A drone's leg is raised and lowered by a nut on a vertical screw; this is the screw. Let z = 0 be the face on which its lower bush's flange rests. That bush, bore 6, reaches from z 1 down to −3. An upper one, also bore 6, starts at z 3.1 and ends at the gear motor's face, z 7.1. The motor's shaft ends in a tang, 4 round with flats 2.5 apart, reaching down to z 4.1; it gives 0.1 N m at 400 rpm and must feel no thrust. The nut is bronze, M5 × 0.8, 11 mm high, and its middle travels from z −10.7 to −41.3. A hard landing pulls the screw down with 1,070 N, and the leg must not creep when the power is off. Outdoor use, 400 a year.

Thrust must end in the bushes, so a collar of 11 × 2 runs between their flanges with 0.1 of play. Under a landing it presses on the lower flange over 67 mm², at 16 MPa.

The tang enters a slot 2.7 wide and 3 deep, with 0.5 free at both its ends, so the motor passes on torque and nothing else.

The thread runs from z −4.5 to −47.3, just past the nut at both ends of its travel. With 0.8 pitch it climbs at 3.3°, which locks by itself at any friction above about 0.06. No brake is needed.

The weakest place is the 3.9 relief where the thread ends: 1,070 N / 11.9 mm² = 90 MPa. Stainless 303 yields at well over twice that, resists weather and turns freely. The screw is round all over but for the slot, which is milled. Journals are 5.97, a running fit in the bushes.

The part in FreeCAD (millimetres):

```python
"""Retract lead screw. Its collar runs between two flanged bushes, which take the thrust both ways; the gear motor's tang floats in its slot and gives torque only.
The thread locks itself, so it is also the lock of the lowered leg."""

import FreeCAD as App
import Part
from FreeCAD import Vector

PLATE_T = 1.52
FLOOR_Z = 443
BELLY_Z = FLOOR_Z - PLATE_T
PIN_PLAY = 0.03
PIVOT_Z = 414
THRUST_BUSH = (6, 8, 4, 12, 1)
SCREW_D, SCREW_RELIEF, THRUST_D, THRUST_T, THRUST_PLAY, SCREW_FOOT = 5, (3.9, 1.5), 11, 2, 0.1, -21.3  # the lead screw and its thrust collar
MOUNT_PILOT, GEARMOTOR_PILOT, TANG, TANG_FLOAT = (15, 1.5), (9.2, 1.5), (4, 2.5, 3), 0.5  # tang: diameter, across flats, length
THRUST_ROOM = 2 * THRUST_BUSH[4] + THRUST_T + THRUST_PLAY
MOUNT_H, THRUST_Z = THRUST_ROOM + THRUST_BUSH[2] - THRUST_BUSH[4] + GEARMOTOR_PILOT[1], BELLY_Z - PIVOT_Z - MOUNT_PILOT[1]


def brick(x, y, z):
    """A box between two values on each axis."""
    return Part.makeBox(x[1] - x[0], y[1] - y[0], z[1] - z[0], Vector(x[0], y[0], z[0]))


def span(width, middle=0):
    return middle - width / 2, middle + width / 2


def spun(profile):
    """Revolves (diameter, z) points about z."""
    points = [Vector(d / 2, 0, z) for d, z in profile]
    section = Part.Face(Part.makePolygon(points + points[:1]))
    return section.revolve(Vector(0, 0, 0), Vector(0, 0, 1), 360)


def turned_screw():
    journal, seat, (neck, relief) = THRUST_BUSH[0] - PIN_PLAY, THRUST_BUSH[4], SCREW_RELIEF
    foot, low, top = SCREW_FOOT - THRUST_Z, seat - THRUST_BUSH[2], MOUNT_H - GEARMOTOR_PILOT[1] - TANG_FLOAT
    return spun([(0, foot), (SCREW_D - 1, foot), (SCREW_D, foot + 0.5), (SCREW_D, low - relief), (neck, low - relief), (neck, low), (SCREW_D, low), (journal, low + 0.5), (journal, seat),
                 (THRUST_D, seat), (THRUST_D, seat + THRUST_T), (journal, seat + THRUST_T), (journal, top - 0.3), (journal - 0.6, top), (0, top)])


shaft = turned_screw()
shaft = shaft.cut(brick(span(TANG[1] + 0.2), span(THRUST_D), (MOUNT_H - GEARMOTOR_PILOT[1] - TANG[2] - TANG_FLOAT, MOUNT_H)))

result = shaft
Part.show(result)
```
